- Job: the neck through which a generator set's diesel tank is filled by hand nozzle.
- Datum: upper face of the tank lid, on the neck's axis.
- Below: a 3 mm steel lid with a 52 mm hole. The joint must be fuel-tight.
- Above: a bought cap with an M60 × 2 male thread 14 mm long and a flange 84 mm across, which seals on the neck's end.
- The lid is the floor of a spill tray 90 mm deep. Spilt liquid must not reach the mouth.
- The user reaches in over a door sill whose edge is 249 mm from the axis and 225 mm above the lid.
- Surroundings: diesel, water, knocks from the nozzle.
- Needed: 150 a year.

The neck has to weld to a steel lid and carry a fine thread, so it is S235, turned from thick tube whose 58 mm bore is already the thread's core. Only the ends, the thread and its relief then need cutting.

It is 220 mm high. That brings the mouth within 5 mm of the sill's height, where a nozzle reaches it, and 130 mm above the rim of the spill tray.

The M60 × 2 thread is 20 mm deep for the cap's 14 mm, so the cap's flange seats before the thread runs out. Below it a relief 4 mm long and 61 mm across gives the threading tool room to stop. The 70 mm outside leaves 5 mm of wall at the thread and 4.5 mm at the relief. The foot stands on solid lid all round the 52 mm hole, where the weld goes. The mouth is countersunk to start the cap.

The part in CadQuery (millimetres):

```python
"""Filler neck."""

import cadquery as cq

CHAMFER = 1
FILLER_PITCH = 2
SOCKET_DEPTH = 20
THREAD_RELIEF = 4
FILLER_D = 70
FILLER_THREAD = 60
FILLER_H = 220

core = FILLER_THREAD - FILLER_PITCH

part = (
    cq.Workplane("XY")
    .circle(FILLER_D / 2)
    .extrude(FILLER_H)
    .faces(">Z")
    .edges()
    .chamfer(CHAMFER)
    .faces(">Z")
    .workplane(origin=(0, 0, FILLER_H))
    .cboreHole(core, FILLER_THREAD, SOCKET_DEPTH)
    .faces(">Z")
    .edges(cq.selectors.RadiusNthSelector(0))
    .chamfer(CHAMFER / 2)
)

relief = (
    cq.Workplane("XY", origin=(0, 0, FILLER_H - SOCKET_DEPTH - THREAD_RELIEF))
    .circle((FILLER_THREAD + CHAMFER) / 2)
    .extrude(THREAD_RELIEF)
)

result = part.cut(relief)
```
